A waiter robot has two blue eyes that glow in a dark visor. This part fills one eye opening and passes the light of a lamp behind it.

Datum: the visor's outer surface at the middle of the eye.
- Visor: acrylic, 2.2 mm thick, with a 12 mm hole square to the surface. It is domed towards the guest, with a radius of about 110 to 130 mm.
- The lens is put in from behind, before the visor goes into the head, and must stop at the right depth by itself.
- It should end flush in front, with no edge that catches a cloth.
- Needed: 200 a year.

Two hundred small round pieces a year are quickly turned from bar, so I choose blue acrylic rod. It colours the light by itself and bonds to the visor, which is also acrylic.

The body is 11.9 mm in diameter, an easy fit in the hole. Its front edge has a small chamfer, which leads it into the hole and leaves nothing sharp for a cloth.

A flange of 15 mm, 1.5 mm thick, stops it from behind and gives the glue a ring to hold. The visor is hollow on that side: over the flange's width its surface curves by about 0.25 mm. So I set the flange 2.5 mm behind the front face, not 2.2. Its rim then meets the curved wall just as the front comes flush, and the glue fills the wedge inside it.

The whole lens is 4 mm long and is parted off at the flange.

CAD program (FreeCAD, mm):

```python
"""Eye lens."""

import FreeCAD as App
import Part
from FreeCAD import Vector

VISOR_T = 2.2
EYE_D = 12
EYE_FLANGE_D = 15
EYE_FLANGE_T = 1.5
EYE_PROFILE = [(EYE_D - 0.7, 0), (EYE_D - 0.1, -0.3), (EYE_D - 0.1, -VISOR_T - 0.3), (EYE_FLANGE_D, -VISOR_T - 0.3), (EYE_FLANGE_D, -VISOR_T - 0.3 - EYE_FLANGE_T)]
profile = [(0, 0), *EYE_PROFILE, (0, EYE_PROFILE[-1][1])]

points = [Vector(d / 2, 0, z) for d, z in profile]
face = Part.Face(Part.makePolygon(points + points[:1]))
result = face.revolve(Vector(0, 0, 0), Vector(0, 0, 1), 360)

Part.show(result)
```
